When a robot's turret overruns its end stop, a dog stands still and the turret must be braked by a part that yields once and is then replaced.

Datum: the centre of an 11 mm deep channel in the underside of the turret's rim; angles from the front. The dog lies 12 mm below the channel's floor.

- Channel: inner wall at radius 246.8, outer at 265. In front it widens to 287.5 as far as ±62°. Behind 45° shoulders at ±157° it widens to 236.5 and 275.5, right round the rear.
- Dog: four M12 screws at radius 268, ±11° and ±26°, and two 16 mm dowels at radius 263, ±18.5°, about the turret's axis, which lies 5 mm further forward.
- Two M5 threads in the channel at radius 256, ±159.6°.
- No yielding at 7.84 kN m; absorb 7.8 kJ within 36°, either way, at no more than 19 kN m.
- Friction on the pasted wall: 0.05 to 0.1.
- 400 a year.

Stretching a long strand gives a steady brake in little room. The part is an open ring: a shoe for the dog in front, a strand round each side, and a wedge head behind each shoulder. The trailing strand stretches, while the other head shears its M5 and slides into the 36° gap at the rear.

Each strand spans 122°, or 535 mm. A turn of 30° stretches it by 132 mm, about 25 %. Annealed 304 breaks near 45 %, so it has margin.

Friction makes the pull at the shoe up to e^(0.1 × 2.13) = 1.24 times that at the head. The strand therefore tapers from 9.5 to 7.8 mm, a ratio of 1.22, to stretch evenly at that friction. At 0.05 the pulls differ only 1.11 times, so the head's end carries about 10 % more stress than the shoe's and stretches further than the mean; the crash test must cover this. A PTFE coating keeps friction in range.

It is laser-cut from 12 mm plate, with M12 threads in the shoe. The dowel holes are reamed together with the dog, so both dowels bear. In plate of the least strength, the strand would yield too early. At a lever of 248 mm, 7.84 kN m pulls with 31.6 kN at the shoe and, at a friction of 0.05, with 28.4 kN at the head. There 7.8 × 12 mm carry 304 MPa, but annealed 304 is only sure of about 210 MPa, which is reached at 5.4 kN m. So the plate is ordered with a certificate of at least 310 MPa at yield, which is reached at 8.0 kN m, and of 600 to 650 MPa tensile strength. The upper limit keeps the strand's torque to 18.4 kN m. The lower one is for the energy: 7.8 kJ within 36° take 12.4 kN m on average. At a friction of 0.05, plate of 520 MPa, the least for 304, rises only from 8.0 to 13.4 kN m, too gradually for that average. Plate of 600 MPa rises to 15.5 kN m, which should just do. Not every heat of 304 meets these limits, so plate is picked by its certificate and kept apart. The yield torque and energy need a crash test, with plate near the lower limits.

CAD program (CadQuery, mm):

```python
"""Stop tie. A shoe that carries the dog, and two strands that reach round the drum, each to a head"""

import math
import cadquery as cq


def polar(radius, angle, centre=(0, 0)):
    return centre[0] + radius * math.cos(math.radians(angle)), centre[1] + radius * math.sin(math.radians(angle))


def both_sides(*corners):
    """The corners and their mirror images about the u axis, as one closed outline."""
    return (*corners, *((u, -v, radius) for u, v, radius in reversed(corners)))


DOG_SCREW, DOG_DOWEL, TIE_SCREW = 12, 16, 5.5  # diameters of the holes
DOG_SCREWS = tuple(polar(268, 180 + angle) for angle in (-26, -11, 11, 26))
DOG_DOWELS = [polar(263, 180 + angle) for angle in (-18.5, 18.5)]  # both bear in a crash, so their holes are reamed through dog and tie together
TIE_THICK, TIE_SHIFT, TIE_WALL = 12, 5, 247  # its centre lies behind the axis, which gives room to the shoe in front and to the heads behind
TIE_WIDE, TIE_ENDS, TIE_STROKE = (9.5, 7.8), (33, 155), 36  # a strand tapers as friction on the wall takes its pull
TIE_SHOE, TIE_GROOVE, TIE_EAR = 287, 18, 10
TIE_FLANK = 0.23  # degrees a millimetre, which sets the flanks of shoe and heads at 45 degrees
TIE_NECK, TIE_BACK = TIE_ENDS[1] + TIE_FLANK * (TIE_GROOVE - TIE_WIDE[1]), 180 - TIE_STROKE / 2
TIE_SHOE_END = TIE_ENDS[0] - TIE_FLANK * (TIE_SHOE - TIE_WALL - TIE_WIDE[0])
TIE_HEAD, TIE_EARS = (TIE_WALL - TIE_EAR, TIE_WALL + TIE_GROOVE + TIE_EAR), TIE_NECK + TIE_FLANK * TIE_EAR
# corners (radius, angle from -x, fillet)
TIE_PLAN = both_sides((TIE_WALL, TIE_NECK, 10), (TIE_HEAD[0], TIE_EARS, 10), (TIE_HEAD[0], TIE_BACK, 2), (TIE_HEAD[1], TIE_BACK, 2), (TIE_HEAD[1], TIE_EARS, 10),
                      (TIE_WALL + TIE_WIDE[1], TIE_ENDS[1], 20), (TIE_WALL + TIE_WIDE[0], TIE_ENDS[0], 20), (TIE_SHOE, TIE_SHOE_END, 10))
TIE_SCREWS = tuple(polar(TIE_WALL + TIE_GROOVE / 2, side * (180 - TIE_EARS)) for side in (-1, 1))

# Sides that run round the origin are arcs, and alternate with straight ones
places = [polar(radius, 180 - angle) for radius, angle, _ in TIE_PLAN]
plan = cq.Workplane("XY").moveTo(*places[-1])
for k in range(0, len(places), 2):
    (last_radius, last_angle, _), (radius, angle, _) = TIE_PLAN[k - 1], TIE_PLAN[k]
    middle = polar((last_radius + radius) / 2, 180 - (last_angle + angle) / 2)
    plan = plan.threePointArc(middle, places[k]).lineTo(*places[k + 1])

thick = TIE_THICK  # annealed 304, certified at 310 MPa or more at yield and at 600 to 650 MPa tensile strength
part = plan.close().extrude(thick)
for place, (_, _, radius) in zip(places, TIE_PLAN):
    part = part.edges(cq.selectors.NearestToPointSelector((*place, thick / 2))).fillet(radius)

# dog threads and dowel holes
part = (
    part.faces(">Z").workplane(origin=(-TIE_SHIFT, 0, 0))
    .pushPoints(DOG_SCREWS).hole(DOG_SCREW)
    .pushPoints(DOG_DOWELS).hole(DOG_DOWEL)
)

# screw holes
part = part.faces(">Z").workplane(origin=(0, 0, 0)).pushPoints(TIE_SCREWS).hole(TIE_SCREW)

result = part
```
